Room air at 27 °C and 78 % humidity reaches a cold steel flange at the right end of an air conditioner's coil, and water would form where no pan catches it. Design a cover for the flange's front face.

Take x from the outer face of the coil's end plate and z from the flange's lower end. The flange is 58 mm high and its free edge is at x 16.2. A seal already fills x 0 to 5 in the corner. Two 3.5 mm screws come through from behind at x 10.2, z 8 and 50; their tips stand 9.7 mm proud, and each has a 3.5 mm collar at its root. A motor cover stands at x 18.7.

The cover goes on before the screws do. It carries no load. 300,000 a year.

The flange needs insulation that lies close on the metal, so that humid air can't get behind it. Self-adhesive closed-cell foam sheet, 5 mm thick, does this and is cut flat with a steel-rule die.

The piece is 13.2 × 58 mm. It starts against the seal at x 5 and ends at x 18.2, which laps the flange's free edge by 2 mm and stays 0.5 mm short of the motor cover.

Each screw gets a 5 mm wide notch, open toward the seal. A closed hole would leave a strip only 2.7 mm wide beside it, which tears easily. The notch clears both collar and thread, so the screws can be driven after the foam is on.

A notch alone leaves 5 × 7.7 mm of cold steel bare, and the screw's tip stands 4.7 mm out of the foam, so water forms there. A 13.2 × 10 mm patch of the same 5 mm sheet therefore covers each notch. It butts against the seal, which closes the notch's open end, and laps the notch by 2.5 mm above and below. A taller patch would run into the foam-wrapped pipe bend by the upper screw, which this one clears by 0.2 mm.

The coil's designer is asked for 3.5 × 9.5 mm screws here in place of 3.5 × 13. Their tips stand 6.2 mm proud, so they go 1.2 mm into the patch and leave 3.8 mm of foam over them. The longer screws would leave only 0.3 mm.

The model, in CadQuery:

```python
"""Right flange foam.

Drawn in the whole unit's coordinates: the brief's x 0 is at x 264.8 here,
and its z 0 at z 150. The front is toward -y.
"""

import cadquery as cq

MID_X = -28.5
DECK_Y = -102
SHEET = 0.8
FOAM_T = 5
FOAM_LAP = 2
TIP_NOTCH = 5
PATCH_H = 10
FIN_PITCH = 1.5
FINS = 39
FIN_BLOCKS = 10
COIL_L = FINS * FIN_PITCH * FIN_BLOCKS
COIL_X = (MID_X - COIL_L / 2, MID_X + COIL_L / 2)
RIGHT_FLANGE = (17, 150, 208)
RIGHT_SCREWS = [(275, 158), (275, 200)]

width, z0, z1 = RIGHT_FLANGE
x0 = COIL_X[1] + SHEET + FOAM_T
x1 = COIL_X[1] + width + FOAM_LAP

face = cq.Workplane("XZ", origin=(0, DECK_Y - SHEET, 0))
foam_front = cq.Workplane("XZ", origin=(0, DECK_Y - SHEET - FOAM_T, 0))
foam = face.moveTo(x0, z0).rect(x1 - x0, z1 - z0, centered=False).extrude(FOAM_T)
for x, z in RIGHT_SCREWS:
    notch = (
        face.moveTo(x0, z - TIP_NOTCH / 2)
        .rect(x + TIP_NOTCH / 2 - x0, TIP_NOTCH, centered=False)
        .extrude(FOAM_T)
    )
    # a patch of the same sheet, stuck over the notch
    patch = (
        foam_front.moveTo(x0, z - PATCH_H / 2)
        .rect(x1 - x0, PATCH_H, centered=False)
        .extrude(FOAM_T)
    )
    foam = foam.cut(notch).union(patch)

result = foam
```
